In a small dosing pump, liquid leaves the upper end of a ceramic barrel and enters a valve above it. This part joins the two, carries the valve and seals both ends.

Heights count upwards from the barrel's end face.

- Barrel: zirconia, 19 mm outside, 8 mm bore, ground end face, bare for 63 mm below that face. It can't be threaded.
- Valve: a flat spot face of 10.2 mm diameter at height 22.5, and in it an M8 × 1 hole, threaded for 5.9 mm. Beyond the thread it is 7 mm wide and ends in a flat floor at height 30, with a 3 mm port in the middle.
- Stock O-rings: 9 × 1.5 for the barrel, 4.5 × 1 for the valve.
- Pressure: 10 bar; salty, water-thin liquid.
- Neighbouring pumps stand 43.5 mm apart.
- 1,500 a year.

Ceramic takes no thread, so I bond the barrel into a pocket 14 mm deep. The pocket leaves 0.15 mm all round for epoxy, and a 2 mm land at its inner end, with 0.03 mm a side, centres the barrel. At 10 bar the pressure inside the barrel's seal pushes with π/4 × 12.8² × 1 = 129 N. Spread over about 690 mm² of bond, that is 0.19 MPa.

A face groove 1.2 mm deep squeezes the 1.5 mm O-ring by 20% and keeps liquid off the epoxy.

Above the pocket a 10 mm stem rises to the valve's spot face and stops there, which fixes the height. Its M8 × 1 thread ends in a plain tip, 0.8 mm short of the hole's floor, so the 1 mm ring is also squeezed by 20%. A 4.5 mm nose keeps that ring in place. A 3 mm bore runs through to meet the port.

It is turned from 316 bar in two chuckings, and the groove is milled.

The model, in CadQuery:

```python
"""Pump collar. The barrel's end face lies at z = 12, so z is the brief's height plus 12."""

import cadquery as cq

BARREL_D = 19
STEM_D = 8
BOND, COLLAR_FLOOR, BARREL_GROOVE = 0.15, 12, (4.4, 6.4, 1.2)  # line of epoxy; groove of the 9 x 1.5 O-ring that keeps the liquid from it
BOND_R, LAND_R = BARREL_D / 2 + BOND, BARREL_D / 2 + 0.03  # a short land centres the barrel in its bond
COLLAR_OUT = [(10.3, -2), (11.5, 2.5), (11.5, 15.5), (11, 16), (5, 16), (5, 34.5)]
STEM_OUT = [(3.3, 34.5), (3.3, 35.6), (STEM_D / 2, 35.6), (STEM_D / 2, 38.7), (3.4, 39.3), (3.4, 41.2), (2.25, 41.2), (2.25, 41.9)]  # M8 x 1; its tip squeezes an O-ring by 20%
COLLAR_IN = [(BOND_R + 0.2, -2), (BOND_R, -1.8), (BOND_R, 9.8), (LAND_R, 10), (LAND_R, COLLAR_FLOOR), (1.5, COLLAR_FLOOR), (1.5, STEM_OUT[-1][1])]


def turned(outside, inside):
    """A body of revolution about z between two outlines."""
    return cq.Workplane("XZ").polyline(outside + inside[::-1]).close().revolve(360, (0, 0, 0), (0, 1, 0))


inner, outer, depth = BARREL_GROOVE
groove = cq.Workplane("XY", origin=(0, 0, COLLAR_FLOOR)).circle(outer).circle(inner).extrude(depth)

result = turned(COLLAR_OUT + STEM_OUT, COLLAR_IN).cut(groove)
```
